A 2.85 g lithium pouch cell hangs under the circuit board of a toy quadcopter, and this part alone carries it there. The pouch offers a flat of 11.5 x 15 mm between rounded edges, the board's underside is bare and level over at least 17 x 17 mm, and 2 mm of height is free for this part and for the pouch to swell. Take 500 g of shock for a 1.5 m fall, in any direction, and allow for 200,000 a year; the pouch must not be dented.

The joint must spread load over a soft pouch, so I use double-sided foam tape rather than a clip or a hard glue spot. It is cut on a steel-rule die, which suits a flat shape in this number.

At 500 g the cell pulls with 0.00285 x 9.81 x 500 = 14 N. The pad measures 12 x 15.5 mm, but the pouch meets it only on its flat, about 172 mm², so the mean stress there is 0.081 MPa. In a sideways shock the cell's centre, 3.5 mm below the pad, adds 14 x 3.5 / 331 = 0.15 MPa of peel at the edge. The tape's hold at that shock is to be tested.

The pad runs 0.25 mm past the pouch's flat on each side, so the flat is backed almost to its corners and no pad edge presses into it. A thickness of 1 mm gives some cushion and leaves 1 mm of the height for the pouch to swell. The corners have a 1 mm radius.

The model, in build123d:

```python
"""Battery pad."""

from build123d import *

PAD_L, PAD_W, PAD_T, PAD_CORNER = 12, 15.5, 1, 1  # covers the whole flat of the pouch, and leaves it 1 mm to swell; the board has no part there

with BuildPart() as pad:
    with BuildSketch():
        RectangleRounded(PAD_L, PAD_W, PAD_CORNER)
    extrude(amount=PAD_T)

result = pad.part
```
